The splash hood of our surface grinder travels with the table, and I need its back wall. It stops coolant, grit and pieces of a broken wheel.

Measure from the hood's lower left rear corner, taken as sharp. The left end wall, of 4 mm sheet, stops 80 mm forward of the rear face. Its top, 987 mm up, turns over with an 80 mm outside radius into a roof strip that ends 140 mm to the right. A separate ball-shaped piece of 80 mm radius fills the top corner.

A fixed guard stands 20 mm behind. With the table fully out, that guard begins 1,100 mm to the right, and no gap may open. The chuck's work face comes within 146 mm of the rear face, and work is lifted up by crane.

The worst hit is a 2.7 kg segment at 17.5 m/s. 40 a year.

Length comes from the travel. At 1,150 mm the wall still overlaps the fixed guard by 50 mm when the table is fully out.

The top is bent forward with an 80 mm outside radius into a lip that ends 140 mm from the rear face. It turns climbing spray back and stiffens an edge that is otherwise free. It also stays 6 mm outside the chuck's work face, so a crane load comes up past it. The lip starts 140 mm from the left, where the end wall's strip stops.

The upright corner is rolled in the same sheet, also to 80 mm, so the seam with the end wall lies where the bend ends and not on the corner. This roll ends 80 mm below the top to leave room for the ball-shaped piece.

S235 sheet, laser-cut and bent, needs no press tool of its own at 40 a year, and it welds to its neighbours. Its 4 mm matches their edges. The upright corner is rolled first. Plate rolls would then foul it, so the top is bent in small steps on a press brake, with a stock punch that ends where the corner's roll begins. The segment brings ½ x 2.7 x 17.5² = 410 J, and whether 4 mm holds it is to be tested.

CAD program (build123d, mm):

```python
"""Hood back. x runs to the right, y to the rear, z up; the hood's lower left rear corner lies at (0, 1300, 893)."""

from math import acos, sin, tan
from build123d import *

HOOD_Y = (20, 1300)
HOOD_TOP = 1880
HOOD_HEM = 893
HOOD_R = 80
HOOD_LIP = 140
HOOD_L = 1150
HOOD_T = 4
ADD = Mode.ADD
CUT = Mode.SUBTRACT
UP = (0, 0, 1)
RIGHT = (1, 0, 0)
FORE = (0, -1, 0)
AFT = (0, 1, 0)


def front(x, y, z):
    """A frame on a face that looks to the front: z out of the face, y up. Likewise right."""
    return Location(Plane((x, y, z), RIGHT, FORE))


def right(x, y, z):
    return Location(Plane((x, y, z), AFT, RIGHT))


def lift(z):
    return Pos(0, 0, z)


def spin(angle):
    return Location((0, 0, 0), UP, angle)


FLOOR = Location()


def rounded_path(points, radii, closed):
    """Lines through the points, with an arc of the given radius at each corner."""
    stations = []
    for k, (p, r) in enumerate(zip(points, radii)):
        if not r:
            stations.append([p])
            continue
        a, b = (points[k - 1] - p).normalized(), (points[(k + 1) % len(points)] - p).normalized()
        half = acos(a.dot(b)) / 2
        stations.append([p + a * (r / tan(half)), p + (a + b).normalized() * (r / sin(half) - r), p + b * (r / tan(half))])
    edges = []
    for k, here in enumerate(stations):
        after = stations[(k + 1) % len(stations)][0]
        if len(here) == 3:
            edges.append(Edge.make_three_point_arc(*here))
        if (closed or k < len(stations) - 1) and (after - here[-1]).length > 1e-6:
            edges.append(Edge.make_line(here[-1], after))
    return Wire(edges)


def outline(corners):
    """A face from corners (u, v) or (u, v, radius)."""
    return Face(rounded_path([Vector(*c[:2]) for c in corners], [c[2] if len(c) > 2 else 0 for c in corners], True))


def oblong(us, vs, r=0):
    return [(us[0], vs[0], r), (us[1], vs[0], r), (us[1], vs[1], r), (us[0], vs[1], r)]


def folded(line, t, r):
    """The section of a bent sheet that lies to the left of the line. r is the inside radius, unless a corner names its own."""
    points = [Vector(*c[:2]) for c in line]
    ways = [(b - a).normalized() for a, b in zip(points, points[1:])]
    near, far = [], []
    for corner, p, a, b in zip(line, points, ways[:1] + ways, ways + ways[-1:]):
        q = p + Vector(-a.Y - b.Y, a.X + b.X) * (t / (1 + a.dot(b)))
        inside, turn = corner[2] if len(corner) > 2 else r, a.cross(b).Z
        near.append((p.X, p.Y, 0 if abs(turn) < 1e-9 else inside + t * (turn > 0)))
        far.append((q.X, q.Y, 0 if abs(turn) < 1e-9 else inside + t * (turn < 0)))
    return near + far[::-1]


def prism(axis, section, span, mode=ADD, at=FLOOR):
    """Extrudes a section along x (drawn in y, z), y (drawn in x, z) or z (drawn in x, y)."""
    face = outline(section) if isinstance(section, list) else section
    frame = at * {"x": right(span[0], 0, 0), "y": front(0, span[1], 0), "z": lift(span[0])}[axis]
    extrude(face.moved(frame), span[1] - span[0], dir=Plane(frame).z_dir, mode=mode)


def block(xs, ys, zs, mode=ADD, r=0, at=FLOOR):
    prism("z", oblong(sorted(xs), sorted(ys), r), zs, mode, at)


def turned(profile, mode=ADD, at=FLOOR, arc=360):
    """Revolves a section (r, z) about z; a part of a turn lies evenly about x."""
    revolve(outline(profile).moved(at * spin(-(arc % 360) / 2) * front(0, 0, 0)), Axis(at.position, Plane(at).z_dir), arc, mode=mode)


corner = HOOD_Y[1] - HOOD_R
with BuildPart() as p:
    prism("x", folded([(HOOD_Y[1], HOOD_HEM), (HOOD_Y[1], HOOD_TOP), (HOOD_Y[1] - HOOD_LIP, HOOD_TOP)], HOOD_T, HOOD_R - HOOD_T), (HOOD_R, HOOD_L))
    block((0, HOOD_LIP), (0, corner), (HOOD_HEM, HOOD_TOP), CUT)
    turned(oblong((HOOD_R - HOOD_T, HOOD_R), (HOOD_HEM, HOOD_TOP - HOOD_R)), at=Pos(HOOD_R, corner) * spin(135), arc=90)

result = p.part
```
